Design the chassis for the removable head of a twelve-channel pipette; 3,000 a year. Sizes in mm; heights from the case's underside, x and y from the row's middle.

- Twelve cylinders at 9 pitch: 5.6 shank, 8.4 flange resting at 4.2, 6.6 barrel above it that narrows to 6.05 at its top, 32. Springs seated at 13.7 press each flange with 5.4 to 7.3 N. Stop cylinders after 1.5 of rise; 3 mm piston rods pass on.
- Crossbar: stop its top at 68.5. Its 8 mm towers, x ±18, pass higher, over 3 x 50 shafts at 33.5 and springs at 35.1.
- Steel neck, 10.03 diameter, down to 69.
- Two 6 mm case springs, x ±27, from 75.9.
- Case stops at 2.6, lid at 86.7.

The row loads from the front; a cover starts at y -5.6, held by six 2 x 12 tapping screws. Above 68 it is open 11 wide at the middle, so the neck's socket may stand out there. Room: 116 wide at the foot, 128 at the top, 8.4 behind. Worst load: 80 N up on an end cylinder. Steam at 121 °C.

The row has to be laid in from the front and then keep its pitch, so the frame is an open box of six shelves whose slots all face one way. One mould core forms them, and a slide forms the top. PP-GF30 stands the steam and is stiffer than plain PP.

- **Foot:** 5.8 mm slots give the shanks 0.2 mm of play.
- **Stop shelf:** 3.5 mm slots pass the rods but catch the cylinder tops.
- **Ribs:** at rest the springs push two shelves apart with 12 x 5.4 = 65 N, so eleven ribs tie them.
- **Socket:** it is reamed to 10 mm and grips 17.2 mm of neck. An end load of 80 x 49.5 = 3,960 N mm gives 6 x 3,960 / (10 x 17.2²) = 8 MPa. Cross holes take pins, because a press fit in PP relaxes in steam.

The shelves are about 1.5 mm thick. The stop shelf must be tested at 80 N.

CAD program (FreeCAD, mm):

```python
"""Frame. Cylinders, springs and shafts stand in the slots of its shelves; the neck is pressed into its closed socket."""

import math
import FreeCAD as App
import Part
from FreeCAD import Vector

DRAFT, SHUT_OFF = 0.6, 3
PILOT_D = 1.7
CLEAR_D = 2.4
BOSS_D = 4.4
PIN_D = 1.5
CHANNELS, PITCH = 12, 9
CHANNEL_X = [PITCH * (i - (CHANNELS - 1) / 2) for i in range(CHANNELS)]
TIP_L = 51
TIP_GAP = 1
CONE_SEAT = 7
DRAW = 17
BLOW_OUT = 3
SPARE_TRAVEL = 0.5
EJECT = 5
MANIFOLD_Z = TIP_L + TIP_GAP
CASE_H, CASE_WALL = 88, 1.6
LID_RISE = 5.5
CYLINDER_L = 40
FLANGE_H = 1.5
SHANK_D = 5.6
BARREL_D = 6.6
CYLINDER_Z = -TIP_GAP - CONE_SEAT
PISTON_D = 3
BAR_Z = 43
BAR_H = 8
HUB_D = 8
CLIP_X = (-4 * PITCH, 0, 4 * PITCH)
GUIDE_X, GUIDE_D, GUIDE_L = (-2 * PITCH, 2 * PITCH), 3, 50
CASE_TRAVEL, CONE_TRAVEL = EJECT + 0.2, 1.5
FRAME_FOOT, FRAME_TOP, FRAME_FRONT, FRAME_BACK, FRAME_WIDTHS, SHELF, COVER_T = 2.6, 82.8, -5.6, 7.6, (111.2, 119), 1.6, 2
CONE_SPRING_L = 8
CONE_SPRING_Z = FRAME_FOOT + SHELF + FLANGE_H
SPRING_SHELF, STOP_SHELF, BEAM_SHELF = CONE_SPRING_Z + CONE_SPRING_L, CYLINDER_Z + CYLINDER_L + CONE_TRAVEL, BAR_Z + BAR_H + DRAW + SPARE_TRAVEL
BARREL_SHELF, TOP_SHELF = 27, FRAME_TOP - SHELF
GUIDE_SLOTS = [(CHANNEL_X, SHANK_D + 0.2, FRAME_FOOT), (CHANNEL_X, BARREL_D - 0.2, BARREL_SHELF), (GUIDE_X, GUIDE_D + 0.1, STOP_SHELF), (GUIDE_X, GUIDE_D + 0.1, TOP_SHELF)]
FRAME_SCREWS = [*((x * PITCH, 20) for x in (-5, -2, 2, 5)), (-5 * PITCH, 75.5), (5 * PITCH, 75.5)]
COVER_BOSS_Y = -3.4
SOCKET_D = 14.4
SOCKET_PIN_Z = 76
NECK_Z = BEAM_SHELF + 0.5
SOCKET_TOP = CASE_H + LID_RISE - CASE_WALL - CASE_TRAVEL
CASE_SPRING_X = (-27, 27)
CASE_SPRING_Z = 75.9
CASE_SPRING_D = 6
HANDLE_Z = 160
DROP = HANDLE_Z - MANIFOLD_Z
NECK_D = 10
CAP_H = 2
MAGNET_Z = 12.7
CAP_Z = MAGNET_Z - CAP_H
NECK_TOP = CAP_Z - BLOW_OUT - SPARE_TRAVEL
NECK_L = DROP + NECK_TOP - NECK_Z


def level(z, x=0, y=0, way=1):
    """A placement that looks up or down."""
    return App.Placement(Vector(x, y, z), App.Rotation(Vector(1, 0, 0), 0 if way > 0 else 180))


def upright(y, x=0, z=0, way=1):
    """A placement that looks to the back or to the front."""
    return App.Placement(Vector(x, y, z), App.Rotation(Vector(1, 0, 0), -90 * way))


def post(plane, d, length, taper=DRAFT):
    """A round boss or hole that narrows away from the plane."""
    if taper:
        solid = Part.makeCone(d / 2, d / 2 - length * math.tan(math.radians(taper)), length)
    else:
        solid = Part.makeCylinder(d / 2, length)
    solid.Placement = plane
    return solid


def pad(plane, w, h, length):
    """An oblong boss that narrows away from the plane."""
    sections = []
    for z, shrink in ((0, 0), (length, length * math.tan(math.radians(DRAFT)))):
        a, b = w / 2 - shrink, h / 2 - shrink
        sections.append(Part.makePolygon([Vector(-a, -b, z), Vector(a, -b, z), Vector(a, b, z), Vector(-a, b, z), Vector(-a, -b, z)]))
    solid = Part.makeLoft(sections, True, True)
    solid.Placement = plane
    return solid


def frame_bay(low, high, inset, y):
    """A drafted block from the frame's open face to y, between two heights, so far inside its slanted sides."""
    foot, top = FRAME_WIDTHS
    slope = (top - foot) / 2 / (FRAME_TOP - FRAME_FOOT)
    sections = []
    for at, shrink in ((FRAME_FRONT, 0), (y, (y - FRAME_FRONT) * math.tan(math.radians(DRAFT)))):
        z0, z1 = low + shrink, high - shrink
        half = [foot / 2 + slope * (z - FRAME_FOOT) - inset - shrink * math.hypot(1, slope) for z in (z0, z1)]
        sections.append(Part.makePolygon([
            Vector(-half[1], at, z1), Vector(half[1], at, z1),
            Vector(half[0], at, z0), Vector(-half[0], at, z0), Vector(-half[1], at, z1)]))
    return Part.makeLoft(sections, True, True)


def frame_slots(places, d, z, height, flare=DRAFT):
    """Round-bottomed slots that open toward the cover."""
    r = d / 2
    mouth = r + 6 * math.tan(math.radians(flare))
    slots = []
    for x in places:
        arc = Part.Arc(Vector(x - r, 0, z), Vector(x, r, z), Vector(x + r, 0, z)).toShape()
        sides = Part.makePolygon([Vector(x + r, 0, z), Vector(x + mouth, -6, z), Vector(x - mouth, -6, z), Vector(x - r, 0, z)])
        slots.append(Part.Face(Part.Wire([arc] + sides.Edges)).extrude(Vector(0, 0, height)))
    return slots


def frame_windows(y):
    windows = []
    for x in CLIP_X:
        box = Part.makeBox(26, COVER_T, 24, Vector(x - 13, y, BAR_Z + 9 - 12))
        windows.append(box.makeFillet(4, [e for e in box.Edges if abs(e.Length - COVER_T) < 1e-6]))
    return windows


def shank_slots():
    return frame_slots(*GUIDE_SLOTS[0][:2], 0, FRAME_FOOT + SHELF + 0.1, SHUT_OFF)


def shaft_slots():
    return frame_slots(GUIDE_X, GUIDE_D + 0.1, STOP_SHELF, GUIDE_L + 0.3)


drilled = True

wall = FRAME_BACK - SHELF
shelves = (FRAME_FOOT, SPRING_SHELF, BARREL_SHELF, STOP_SHELF, BEAM_SHELF, TOP_SHELF)
frame = frame_bay(FRAME_FOOT, FRAME_TOP + 1, 0, FRAME_BACK)
frame = frame.cut(Part.makeBox(130, 20, 5, Vector(-65, -10, FRAME_TOP)))
for low, high in zip(shelves, shelves[1:]):
    frame = frame.cut(frame_bay(low + SHELF - 0.1, high + 0.1, SHELF, wall))

bosses, holes = [], []
for x in CHANNEL_X[1:]:  # ribs tie the two shelves that the cone springs press apart
    bosses.append(pad(upright(wall, x - PITCH / 2, (FRAME_FOOT + SHELF + SPRING_SHELF) / 2, -1), 1.2, SPRING_SHELF - FRAME_FOOT, 3.4))
for x in GUIDE_X:  # a step under each shaft and a cap over it
    bosses.append(pad(upright(wall, x, STOP_SHELF - 0.4, -1), 2.4, SHELF, wall + GUIDE_D / 2))
    bosses.append(pad(level(FRAME_TOP, x), 6, 6, 2.4))
for x in CASE_SPRING_X:
    bosses.append(pad(upright(wall, x, CASE_SPRING_Z - SHELF / 2, -1), CASE_SPRING_D + 1, SHELF + 0.06, wall + 4))
    holes.append(post(level(TOP_SHELF - 0.5, x), CASE_SPRING_D + 0.6, SHELF + 1, taper=0))
bosses.append(post(level(NECK_Z), SOCKET_D, SOCKET_TOP - NECK_Z))
bosses.append(pad(upright(wall, 0, (BEAM_SHELF + FRAME_TOP) / 2, -1), SOCKET_D + 0.2, TOP_SHELF - BEAM_SHELF, wall))
holes.append(post(level(SOCKET_TOP, way=-1), NECK_D - 0.3, SOCKET_TOP - BEAM_SHELF + 1))
if drilled:
    holes.append(post(level(BEAM_SHELF - 1), NECK_D, NECK_L, taper=0))
    holes.append(post(upright(-SOCKET_D, z=SOCKET_PIN_Z), PIN_D, 2 * SOCKET_D, taper=0))
for x, z in FRAME_SCREWS:  # the lower screws pass between two barrels
    bosses.append(post(upright(wall, x, z, -1), BOSS_D + 0.4, wall - (2.7 if z < STOP_SHELF else COVER_BOSS_Y)))
    holes.append(post(upright(0, x, z), PILOT_D, FRAME_BACK, taper=0))
    holes.append(post(upright(COVER_BOSS_Y, x, z), CLEAR_D, 5))
for places, d, z in [GUIDE_SLOTS[1], (CHANNEL_X, BARREL_D + 0.1, SPRING_SHELF), (CHANNEL_X, PISTON_D + 0.5, STOP_SHELF), (GUIDE_X, HUB_D + 0.6, BEAM_SHELF)]:
    holes += frame_slots(places, d, z - 0.1, SHELF + 0.2)
holes += shank_slots() + shaft_slots()
holes += frame_windows(wall)

frame = frame.fuse(bosses).removeSplitter()
for hole in holes:
    frame = frame.cut(hole)

result = frame.removeSplitter()
Part.show(result)
```
